Body of an enclosed servo motor, bolted to a machine. z runs rearward from the mounting face, x from the axis toward the power connector.

- Machine: 130 square flange; spigot 110 h7, 6 forward; four M8 with 16 mm washers, 145 circle.
- Front bearing: 62 x 16 from z 7, clamped by a cap: 93.6 flange, z −3.5 to 2, six M4 on an 80 circle; 61.96 pilot with an O-ring, on to z 7.
- Stator: rim 120.09 (120.03 to 120.14), z 32.5 to 80.5; on the connector side a 3 mm radial pin (z 76.5) and M4 set screw (z 68.5, 6 aside).
- Rear shield: joint z 94.6; pilot 120.53 x 6; two M4 per side, 58.5 out, spaced 53, 55, 57, 59 in turn from x; a lid to x 71.5, 31 wide, shuts the slot of the board tab.
- Connector: 38.1 square on x 93, z 76; M3 at 29.4. Behind it: plug to x 72.4, 19-wide board tab, M4 earth screw.

Loads: 490 N radial at z −33, 100 N axial, 8.6 N m. IP65. 10,000 yearly.

Flange, bearing seat, stator bore and connector pedestal belong in one piece, so that few joints need sealing. At 10,000 a year that means die-cast A380, with 0.5 mm of stock on machined faces.

Even walls matter most. The shoulders beside the stator would be thick lumps, so eight channels core them out and leave 3.2 mm at the joint. Posts in the channels take the shield's screws. The corners are recessed with a 10 mm radius, which clears the M8 washers by 0.3 mm.

Mounting face, spigot, cap recess and bearing seat are turned in one chucking. The bearing stops against a 3 mm lip, and ribs 4 mm wide at the foot tie its hub to the outer wall.

From the rear, the stator seat is bored to 120.0 for a shrink fit and the pilot to 120.5. A stator of middle size opens that pilot by about 0.07 mm, so the 120.53 shield then enters. One at its low limit, 120.03, opens it by only 0.02 mm, which leaves the shield 0.01 mm too big, and about 0.05 mm with the other fits at their worst. So the housing is warmed by 40 K before the cold shield goes on, which takes the pilot 0.1 mm past its bored size. Even one bored 0.02 mm small is then 120.58, and takes a shield of 120.54. A small stator slackens meanwhile, and its pin and set screw hold it. Once cool, the shield can sit up to 0.05 mm tight. Both are aluminium and grow alike, so to take it off the housing is warmed quickly while the shield is kept cold. The cap's threads are blind, which keeps water out.

The model, in FreeCAD:

```python
"""Housing."""

import math
import FreeCAD as App
import Part
from FreeCAD import Vector

FLANGE, FLANGE_T, FLANGE_R = 130, 11.5, 7
BOLT_CIRCLE, BOLT_HOLE = 145, 9
BOLT_SEAT, BOLT_SEAT_RIM = 7.5, 2.5  # the bolt heads lie in a shallow pocket behind each corner
SPIGOT_D, SPIGOT_H = 110, 6
RECESS_OUT = 94
RECESS_DEPTH = 2.5
SHIELD_Z, SHIELD_T = 95, 11
JOINT_FITTED = 0.4
SHOULDER, SHOULDER_R, CORNER_R = 42.5, 4, 10  # the corners are recessed for the bolts and their ISO 7089 washers, from this far off the axis
EDGE_R = 1
HOUSING_L = SHIELD_Z - JOINT_FITTED
STOCK = 0.5  # on machined faces
BODY_DRAFT = 0.5
CORE_DRAFT = 1
RIB_DRAFT = 3
LEAD_IN, ROOT_R = 0.5, 0.8
EDGE_BREAK = 0.3  # on cut edges that a hand meets
BEARING_FIT = 0.01
PITCH = {3: 0.5, 4: 0.7, 6: 1}
RUN_OUT = 2  # pitches that a blind hole is drilled past its thread
FRONT_BEARING, FRONT_BEARING_Z = (30, 62, 16), 7  # 6206, fixed
LIP_Z = FRONT_BEARING_Z + FRONT_BEARING[2]
RETAINER_CIRCLE = 80
RETAINER_SCREWS = 6
RETAINER_T, RETAINER_GAP = 5.5, 0.3  # its flange stays clear of the housing, so that the pilot always presses on the bearing
LIP_BORE, LIP_T, HUB_D, BOSS_D, RETAINER_BOSS = 55, 3, 70, 10, (8, 18.5)
FLOOR_Z, RIB_W, RIB_Z = 5, 4, 15
CHANNEL_FROM, CHANNEL_DEPTH, CHANNEL_WALL, CHANNEL_R = 14, 20, 3.2, 4  # eight channels core out the shoulders
PILOT_D = 120.5  # as bored; the housing is warmed by 40 K to take the shield
PILOT_Z = 84
TIE_X = 58.5
TIE_POST = 7.2
TIE_PITCHES = (53, 55, 57, 59)  # another on each side, so that no screw goes in unless the shield stands the right way round
SOCKET_HOLES = 29.4
PEDESTAL, PEDESTAL_X, PEDESTAL_Z, PEDESTAL_R = 40, 93, 76, 7.3
CAVITY, CAVITY_R, CAVITY_X = 32, 12.5, 63
TAB_ROOM = (67, 22)
TAB_ROOM_Z = 82
PIN, PIN_HOLE, PIN_Z, PIN_BOSS_D, PIN_BOSS_X = (3, 8), 2.98, 76.5, 7, 66.8  # guides the stator in, and keys it
SET_SCREW = (4, 6)
SET_SCREW_BOSS_D = 8
EARTH_X = 70
EARTH_Y = 6
EARTH_Z = 68.5
COVER_Z = SHIELD_Z + SHIELD_T
STATOR_D = 120
STACK_Z = 32.5

ORIGIN, X_AXIS, Z_AXIS = Vector(0, 0, 0), Vector(1, 0, 0), Vector(0, 0, 1)


def tan(degrees):
    return math.tan(math.radians(degrees))


def polar(r, degrees):
    return r * math.cos(math.radians(degrees)), r * math.sin(math.radians(degrees))


def corners(width, height):
    return [(x * width / 2, y * height / 2) for x, y in ((1, 1), (-1, 1), (-1, -1), (1, -1))]


def rounded(points, radii):
    """A closed wire through points, each corner rounded by its radius."""
    arcs, ends = [], []
    for k, (point, radius) in enumerate(zip(points, radii)):
        if not radius:
            arcs.append(None)
            ends.append((point, point))
            continue
        back = (points[k - 1] - point).normalize()
        ahead = (points[(k + 1) % len(points)] - point).normalize()
        half = back.getAngle(ahead) / 2
        inward = (back + ahead).normalize()
        first = point + back * (radius / math.tan(half))
        last = point + ahead * (radius / math.tan(half))
        middle = point + inward * (radius / math.sin(half) - radius)
        arcs.append(Part.Arc(first, middle, last).toShape())
        ends.append((first, last))
    edges = []
    for k, arc in enumerate(arcs):
        if arc:
            edges.append(arc)
        start, end = ends[k][1], ends[(k + 1) % len(ends)][0]
        if (end - start).Length > 1e-6:
            edges.append(Part.LineSegment(start, end).toShape())
    return Part.Wire(edges)


def revolved(points):
    """A half section through (radius, z) points, revolved about z; a third number rounds that corner."""
    wire = rounded([Vector(point[0], 0, point[1]) for point in points],
                   [point[2] if len(point) > 2 else 0 for point in points])
    return Part.Face(wire).revolve(ORIGIN, Z_AXIS, 360)


def block(width, height, radius, length, draft):
    """A rounded rectangle, run from z = 0 to length and narrowed by the draft."""
    less = abs(length) * tan(draft)
    start = rounded([Vector(x, y, 0) for x, y in corners(width, height)], [radius] * 4)
    end = rounded([Vector(x, y, length) for x, y in corners(width - 2 * less, height - 2 * less)], [radius - less] * 4)
    return Part.makeLoft([start, end], True, True)


def rib(length, x):
    """A drafted rib along x, centred at x, that stands in the floor."""
    height = RIB_Z - FLOOR_Z + 1
    less = height * tan(2.5)
    wedge = Part.makeWedge(-length / 2, 0, -RIB_W / 2, less - RIB_W / 2, less - length / 2,
                           length / 2, height, RIB_W / 2, RIB_W / 2 - less, length / 2 - less)
    return wedge.rotated(ORIGIN, X_AXIS, 90).translated(Vector(x, 0, FLOOR_Z - 1))


def slot(x, y, z, length, radius):
    """The outline of a slot that runs from its first centre along x."""
    a, b = Vector(x, y - radius, z), Vector(x + length, y - radius, z)
    c, d = Vector(x + length, y + radius, z), Vector(x, y + radius, z)
    return Part.Wire([
        Part.LineSegment(a, b).toShape(),
        Part.Arc(b, Vector(x + length + radius, y, z), c).toShape(),
        Part.LineSegment(c, d).toShape(),
        Part.Arc(d, Vector(x - radius, y, z), a).toShape()])


def edges_at(shape, z):
    return [edge for edge in shape.Edges if abs(edge.CenterOfMass.z - z) < 0.01]


def cut_rooted(shape, tools):
    """Cuts the tools from a shape, and rounds the new edges where they meet it."""
    old = Part.makeCompound(shape.Edges + [edge for tool in tools for edge in tool.Edges])
    cut = shape.cut(tools)
    new = []
    for edge in cut.Edges:
        middle = edge.valueAt((edge.FirstParameter + edge.LastParameter) / 2)
        if old.distToShape(Part.Vertex(middle))[0] > 1e-3:
            new.append(edge)
    return cut.makeFillet(ROOT_R, new)


def side(x, z):
    """A placement that faces the receptacles; its own y runs along the motor's axis."""
    return App.Placement(Vector(x, 0, z), App.Rotation(Vector(1, 1, 1), 120))


def tap(size, depth):
    """A blind thread that runs down from z = 0."""
    core, drilled = (size - PITCH[size]) / 2, depth + RUN_OUT * PITCH[size]
    return revolved([(0, 0), (size / 2, 0), (size / 2, -depth), (core, -depth), (core, -drilled), (0, -drilled - core * tan(20))])


def body_outline(z):
    """The outline of housing and shield at z: a square whose corners are recessed."""
    less = z * tan(BODY_DRAFT)
    half, shoulder = FLANGE / 2 - less, SHOULDER - less
    outer, inner = SHOULDER_R - less, CORNER_R + less
    points = [(half, -shoulder), (half, shoulder), (shoulder, shoulder),
              (shoulder, half), (-shoulder, half), (-shoulder, shoulder),
              (-half, shoulder), (-half, -shoulder), (-shoulder, -shoulder),
              (-shoulder, -half), (shoulder, -half), (shoulder, -shoulder)]
    return rounded([Vector(x, y, z) for x, y in points], [outer, outer, inner] * 4)


RETAINER_HOLES = [polar(RETAINER_CIRCLE / 2, k * 360 / RETAINER_SCREWS) for k in range(RETAINER_SCREWS)]
BOLT_HOLES = [polar(BOLT_CIRCLE / 2, 45 + 90 * k) for k in range(4)]
TIES = [(way * pitch / 2, 90 * k) for k, pitch in enumerate(TIE_PITCHES) for way in (1, -1)]  # place along a side, and that side's angle
RECESS_Z = RECESS_DEPTH - SPIGOT_H
RETAINER_BACK_Z = RECESS_Z + RETAINER_T
RECESS_FLOOR_Z = RETAINER_BACK_Z + RETAINER_GAP
SOCKET_THREAD, EARTH_THREAD, TIE_THREAD, RETAINER_THREAD = (3, 5.5), (4, 6), (4, 11), (4, 11.5)  # size and depth


def channels(top):
    """The eight channels in the shoulders, each with a post round its tie screw, run into the outer wall."""
    less = HOUSING_L * tan(BODY_DRAFT) + CHANNEL_WALL
    reach, depth = SHOULDER - less, FLANGE / 2 - less
    plain = block(CHANNEL_DEPTH, reach - CHANNEL_FROM, CHANNEL_R, FLOOR_Z - top, CORE_DRAFT)
    plain = plain.makeFillet(1, edges_at(plain, FLOOR_Z - top))
    cored = []
    for y, angle in TIES:
        middle = math.copysign((CHANNEL_FROM + reach) / 2, y)
        channel = plain.translated(Vector(depth - CHANNEL_DEPTH / 2, middle, top))
        post = Part.makeLoft([slot(TIE_X, y, top, TIE_POST, TIE_POST / 2),
                              slot(TIE_X, y, 0, TIE_POST, TIE_POST / 2 + top * tan(BODY_DRAFT))], True, True)
        cored.append(channel.cut(post).rotated(ORIGIN, Z_AXIS, angle))
    return cored


def housing_core():
    """The room inside the housing, as cast: the bore with its channels, round the bearing hub, the bosses and the ribs."""
    mouth, top, hub_top = STATOR_D / 2 - STOCK + 0.3, HOUSING_L + STOCK, LIP_Z + LIP_T
    core = revolved([
        (0, top), (mouth, top), (mouth - (top - FLOOR_Z) * tan(CORE_DRAFT), FLOOR_Z, 1),
        (HUB_D / 2 + 0.9, FLOOR_Z, 1.5), (HUB_D / 2, hub_top, 1), (0, hub_top)])
    core = core.fuse(channels(top)).removeSplitter()

    width, boss_top = RETAINER_BOSS
    start = RETAINER_CIRCLE / 2 - width
    boss = Part.makeLoft([slot(start, 0, boss_top, width, width / 2),
                          slot(start, 0, FLOOR_Z - 1, width, width / 2 + (boss_top - FLOOR_Z + 1) * tan(2.5))], True, True)
    boss = boss.makeFillet(EDGE_R, edges_at(boss, boss_top))
    core = cut_rooted(core, [boss.rotated(ORIGIN, Z_AXIS, k * 360 / RETAINER_SCREWS) for k in range(RETAINER_SCREWS)])

    short = rib(22, FLANGE / 2 - 12)
    long = rib(FLANGE / 2 - HUB_D / 2, (HUB_D / 2 + FLANGE / 2) / 2 - 1)
    ribs = [short.rotated(ORIGIN, Z_AXIS, angle) for angle in (0, 180)]
    ribs += [long.rotated(ORIGIN, Z_AXIS, angle) for angle in (90, 270, 45, 135, 225, 315)]
    return cut_rooted(core, ribs)


def pedestal():
    """Pedestal of the power receptacle, run out at the joint face, with its face cut and its rim broken where the gasket leaves it open."""
    top = HOUSING_L + STOCK - PEDESTAL_Z
    body = block(PEDESTAL, PEDESTAL + 2 * PEDESTAL_R, PEDESTAL_R, CAVITY_X - 1 - PEDESTAL_X, -CORE_DRAFT)
    body = body.translated(Vector(0, PEDESTAL_R, 0))
    body = body.common(Part.makeBox(100, 100, 100, Vector(-50, top - 100, -STOCK - 100)))
    body = body.makeChamfer(STOCK + EDGE_R, [
        edge for edge in body.Edges
        if abs(edge.CenterOfMass.y - top) < 0.01 and abs(edge.CenterOfMass.x) > 1])
    body = body.makeChamfer(EDGE_BREAK, [
        edge for edge in edges_at(body, -STOCK) if edge.CenterOfMass.y < PEDESTAL_R])
    return body.transformed(side(PEDESTAL_X + STOCK, PEDESTAL_Z).toMatrix())


FRONT_SEAT = FRONT_BEARING[1] + BEARING_FIT
HOUSING_SPIGOT = [(SPIGOT_D / 2 - LEAD_IN, -SPIGOT_H), (SPIGOT_D / 2, LEAD_IN - SPIGOT_H), (SPIGOT_D / 2, 1)]
HOUSING_RECESS = [(RECESS_OUT / 2 + LEAD_IN, -SPIGOT_H), (RECESS_OUT / 2, LEAD_IN - SPIGOT_H), (RECESS_OUT / 2, RECESS_FLOOR_Z)]
HOUSING_BEARING_BORE = [(FRONT_SEAT / 2 + LEAD_IN, RECESS_FLOOR_Z), (FRONT_SEAT / 2, RECESS_FLOOR_Z + 2 * LEAD_IN), (FRONT_SEAT / 2, LIP_Z)]
HOUSING_STATOR_BORE = [(PILOT_D / 2 + 0.3, HOUSING_L), (PILOT_D / 2, HOUSING_L - 0.8), (PILOT_D / 2, PILOT_Z + 1),
                       (STATOR_D / 2, PILOT_Z), (STATOR_D / 2, STACK_Z)]


def housing_casting():
    top = HOUSING_L + STOCK
    # Flange, body and spigot
    flange = block(FLANGE, FLANGE, FLANGE_R, FLANGE_T, BODY_DRAFT)
    flange = flange.makeFillet(EDGE_R, edges_at(flange, FLANGE_T))
    flange = flange.makeChamfer(EDGE_BREAK, edges_at(flange, 0))
    seat = block(FLANGE - 2 * BOLT_SEAT_RIM, FLANGE - 2 * BOLT_SEAT_RIM, FLANGE_R - BOLT_SEAT_RIM, BOLT_SEAT - FLANGE_T, 10)
    seat = seat.makeFillet(ROOT_R, edges_at(seat, BOLT_SEAT - FLANGE_T))
    flange = flange.cut(seat.translated(Vector(0, 0, FLANGE_T)))
    body = Part.makeLoft([body_outline(FLOOR_Z), body_outline(top)], True, True)
    spigot = revolved([(0, -SPIGOT_H), *HOUSING_SPIGOT, (0, 1)])
    casting = flange.fuse(body).fuse(spigot).fuse(pedestal()).removeSplitter()

    # Cavity of the pedestal, with the bosses of earth screw, stator pin and set screw
    cavity_depth = PEDESTAL_X + STOCK - CAVITY_X
    cavity = block(CAVITY, CAVITY, CAVITY_R, -cavity_depth, 1.8)
    cavity = cavity.makeFillet(ROOT_R, edges_at(cavity, -cavity_depth))
    casting = casting.cut(cavity.transformed(side(PEDESTAL_X + STOCK, PEDESTAL_Z).toMatrix()))
    bosses = []
    for x, y, z, diameter in ((EARTH_X, EARTH_Y, EARTH_Z, BOSS_D - 1), (PIN_BOSS_X, 0, PIN_Z, PIN_BOSS_D), (PIN_BOSS_X, -EARTH_Y, EARTH_Z, SET_SCREW_BOSS_D)):
        length = x - CAVITY_X + 1
        bosses.append(Part.makeCone(diameter / 2 + length * tan(RIB_DRAFT), diameter / 2, length, Vector(CAVITY_X - 1, y, z), X_AXIS))
    casting = casting.fuse(bosses)

    # Room inside, slot of the stator's tab, and bearing lip
    casting = casting.cut(housing_core())
    tab_room = block(*TAB_ROOM, 2, TAB_ROOM_Z - top, 2.5).translated(Vector(TAB_ROOM[0] / 2, 0, top))
    casting = casting.cut(tab_room)
    return casting.cut(Part.makeCone(LIP_BORE / 2 + 0.1, LIP_BORE / 2 - 0.1, LIP_T + STOCK, Vector(0, 0, LIP_Z - STOCK)))


housing = housing_casting()
# Turned from the front in one chucking: recess and bearing seat
housing = housing.cut(revolved([(0, -SPIGOT_H), *HOUSING_RECESS, *HOUSING_BEARING_BORE, (0, LIP_Z)]))
# Turned from the rear: joint face, pilot and stator seat
housing = housing.cut(revolved([(0, COVER_Z), (FLANGE, COVER_Z), (FLANGE, HOUSING_L), *HOUSING_STATOR_BORE, (0, STACK_Z)]))

# Bolt holes, with both edges broken
bolt_r = BOLT_HOLE / 2
bolt_hole = revolved([(0, 0), (bolt_r + EDGE_BREAK, 0), (bolt_r, EDGE_BREAK),
                      (bolt_r, BOLT_SEAT - EDGE_BREAK), (bolt_r + EDGE_BREAK, BOLT_SEAT), (0, BOLT_SEAT)])
holes = [bolt_hole.translated(Vector(x, y, 0)) for x, y in BOLT_HOLES]
retainer_tap = tap(*RETAINER_THREAD).rotated(ORIGIN, X_AXIS, 180)
holes += [retainer_tap.translated(Vector(x, y, RECESS_FLOOR_Z)) for x, y in RETAINER_HOLES]
tie_tap = tap(*TIE_THREAD)
holes += [tie_tap.translated(Vector(TIE_X, y, HOUSING_L)).rotated(ORIGIN, Z_AXIS, angle) for y, angle in TIES]

# Threads of the pedestal, and the two threads and the pin hole on its floor
socket_tap = tap(*SOCKET_THREAD)
holes += [socket_tap.translated(Vector(x, y, 0)).transformed(side(PEDESTAL_X, PEDESTAL_Z).toMatrix())
          for x, y in corners(SOCKET_HOLES, SOCKET_HOLES)]
holes.append(tap(*EARTH_THREAD).translated(Vector(EARTH_Y, 0, 0)).transformed(side(EARTH_X, EARTH_Z).toMatrix()))
inward = Vector(-1, 0, 0)
holes.append(Part.makeCylinder(SET_SCREW[0] / 2, PIN[1], Vector(PIN_BOSS_X, -EARTH_Y, EARTH_Z), inward))
pin_at, pin_sink = Vector(PIN_BOSS_X, 0, PIN_Z), PIN_HOLE / 2 + 0.3
holes.append(Part.makeCylinder(PIN_HOLE / 2, PIN[1], pin_at, inward))
holes.append(Part.makeCone(pin_sink, 0, pin_sink, pin_at, inward))
for hole in holes:
    housing = housing.cut(hole)

result = housing
Part.show(result)
```
